A robot's wrist drive has a cable tube running through its hollow motor shaft. Gear grease must not creep into the gap between them and reach the encoders at the far end. Heights are from the shaft's end face, positive into the shaft.

- Cable tube: Ø11, with a groove from −4.5 to −0.5 mm, floor Ø10.2. The part is fitted over the tube's end.
- Shaft: end face ground flat, bore Ø12 with a 0.3 mm chamfer, outside Ø17 with two flats 15.5 mm apart that run out through the end face.
- Shaft and tube turn against each other at about 3,000 rpm.
- Screw heads lie in front of −7 mm.
- The motor is small, so friction must be low.
- 1,500 a year.

The radial gap in the shaft is only 0.5 mm, too little for a lip. So I seal on the shaft's end face, with a ring that sits on the tube and a thin lip that leans forward and outward.

The body is 2.5 mm long and 2.5 thick, Ø9.7 inside. On the Ø10.2 floor it is stretched by 5 %, enough to turn with the tube. The lip pushes it backward, and the groove's rear flank takes that thrust. The groove is only 0.4 mm deep, so the ring slips over the Ø11 tube without harm.

Drawn free, the lip's tip reaches 0.4 mm past the end face, and that bend is all the pressure it has. Its tip then spans Ø12.6 to Ø14.2. On the tube the stretch widens that by about 0.4 mm, and the bend swings the tip outward and lifts its outer edge. So the lip runs on its inner edge, between Ø13 and Ø14.5, clear of the bore's chamfer, which ends at Ø12.6, and of the shaft's flats, at about 2 m/s. NBR stands that speed and the grease. The ring is compression moulded.

CAD program (CadQuery, mm):

```python
"""Small tube seal. Its outline is drawn about z, with the shaft's end face at z = 24.5 and +z into the shaft; the result is then moved to its place in the arm."""

import cadquery as cq

UPPER_ARM, FOREARM = 425, 380  # axis to axis
BASE_HEIGHT = 109  # floor to the first ring
POSE = dict(base=134.5, shoulder=225, elbow=88)
EDGE = 0.3  # broken edge
SEAL_LIP_BEND = 0.4


class LARGE:
    """Base, shoulder and elbow joints."""
    height, port = 78, 73  # ring to port axis, axis to port ring


class SMALL:
    """The three wrist joints."""
    height = 60
    spline_z = 27.5
    shaft_bore, tube_d = 12, 11


class ELBOW:
    """The forearm's root: a large barrel with a small port, and no drive."""
    height = 70


SMALL.cam_z = SMALL.spline_z + 0.5  # the wave generator's face
SMALL.shaft_z = SMALL.cam_z - 3.5
SEAL_GROOVE_DEPTH = 0.4  # depth of the cable tube's groove for its seal


def place(x=0, y=0, z=0, turn=(0, 0, 0)):
    return cq.Location((x, y, z), turn)


def port_of(s):
    """Where the next joint or tube sits in a housing's side port."""
    return place(s.port, 0, s.height, (0, 90, 0))


FLIP = place(turn=(180, 0, 0))
BASE_TOP = place(z=BASE_HEIGHT)
AXIS_1 = BASE_TOP * place(turn=(0, 0, POSE["base"]))
AXIS_2 = AXIS_1 * port_of(LARGE) * place(turn=(0, 0, POSE["shoulder"]))
AXIS_3 = AXIS_2 * place(UPPER_ARM, turn=(0, 0, 180))
ELBOW_AT = AXIS_3 * place(turn=(0, 0, POSE["elbow"])) * FLIP
AXIS_4 = ELBOW_AT * place(FOREARM, 0, ELBOW.height - SMALL.height, (0, 0, 180))


def make_tube_seal(s):
    """Drawn free. It is pushed over a fitting cone into the cable tube's groove, whose flank takes the lip's thrust; the lip runs on the rotor shaft's end, and keeps the grease out of the shaft's bore."""
    floor, back = s.tube_d - 2 * SEAL_GROOVE_DEPTH, s.shaft_z - 4.5
    inside, root, tip = floor - 0.5, s.shaft_z - 2, s.shaft_z + SEAL_LIP_BEND
    outside = inside + 5
    return (
        cq.Workplane("XZ")
        .polyline([
            (inside / 2, back),
            (outside / 2 - EDGE, back),
            (outside / 2, back + EDGE),
            (outside / 2, root - EDGE),
            (outside / 2 - EDGE, root),
            (inside / 2 + 1.2, root),
            (s.shaft_bore / 2 + 1.1, tip),
            (s.shaft_bore / 2 + 0.3, tip),
            (inside / 2, root),
        ])
        .close()
        .revolve(360, (0, 0), (0, 1))
    )


result = cq.Workplane(obj=make_tube_seal(SMALL).val().moved(AXIS_4))
```
